Six of these stand like spokes in the intake of a large axial pump and hold its central column. Heights are below the intake's top plane and radii are from the pump's axis.

- Column: 178 mm radius, from above the top plane down to 730 mm.
- Ring: 480 mm inner and 575 mm outer radius, from 450 to 466 mm down.
- Base flange: its top face is 760 mm down, from 478 to 625 mm radius.
- Curved side screens, between 520 and 525 mm radius, fill the gaps between neighbours from 466 to 760 mm.
- Top screen: a flat plate in two halves, 8 mm thick, lies on the top plane from 181 mm radius outward. Bars 40 mm high, welded to the ribs' sloping edges, carry it on to the intake's rim. It comes off for lifting.
- Jack screw: on one of the six, the ball tip of an M24 screw bears on the outer edge, at 560 mm radius and 634 mm down, and steadies the pump.
- Water enters from the top and the sides, 12,000 m³/h in all.
- Together they carry 28 kN along the axis and 4.5 kN m of torque.
- For lifting, three of the six carry the pump, up to 23 kN, on shackles with pins of up to 20 mm.
- 24 are needed a year.

One flat plate can join column, ring and base flange, and it stands edge-on to the water. I cut it by laser from 12 mm S355 and weld it in.

It holds the column from the top plane down to 600 mm. The upper edge starts 80 mm out from the column and slopes down to the ring, which leaves the upper intake open. Under the ring the plate steps out to 560 mm radius. There it stands on the flange with a foot 82 mm wide, and reaches 35 mm past the side screens, whose ends butt against it.

A 22 mm hole near the top, 40 mm out from the column, takes a shackle. A third of 23 kN is 7.7 kN, which gives 32 MPa of bearing pressure under a 20 mm pin in 12 mm plate. No separate lifting lugs are needed.

The model, in CadQuery:

```python
"""Drum rib. Drawn in the pump's radius and height; it carries the column, the ring and the top screen. With the top screen off, the pump is slung by the holes of three ribs."""

import cadquery as cq

THIN_T = 12
SLING_HOLE = 22
DRUM_H = 450
RING_BORE = 960
RING_T = 16
RIB_OUT = 560
RIB_SHELF = 80
RIB_FOOT = -600
RIB_KNEE = 40
RIB_EYE = (218, -40)
SEAT_Z = -760
THROAT_D = 956
COLUMN_D = 356

inner, ring, under = COLUMN_D / 2, RING_BORE / 2 - 0.5, -DRUM_H - RING_T
rib = (
    cq.Workplane("XY")
    .polyline([
        (inner, 0),
        (inner, RIB_FOOT),
        (THROAT_D / 2, SEAT_Z + 30),
        (THROAT_D / 2, SEAT_Z),
        (RIB_OUT, SEAT_Z),
        (RIB_OUT, under),
        (ring, under),
        (ring, RIB_KNEE - DRUM_H),
        (inner + RIB_SHELF, 0),
    ])
    .close()
    .moveTo(*RIB_EYE)
    .circle(SLING_HOLE / 2)
    .extrude(THIN_T)
)

result = rib
```
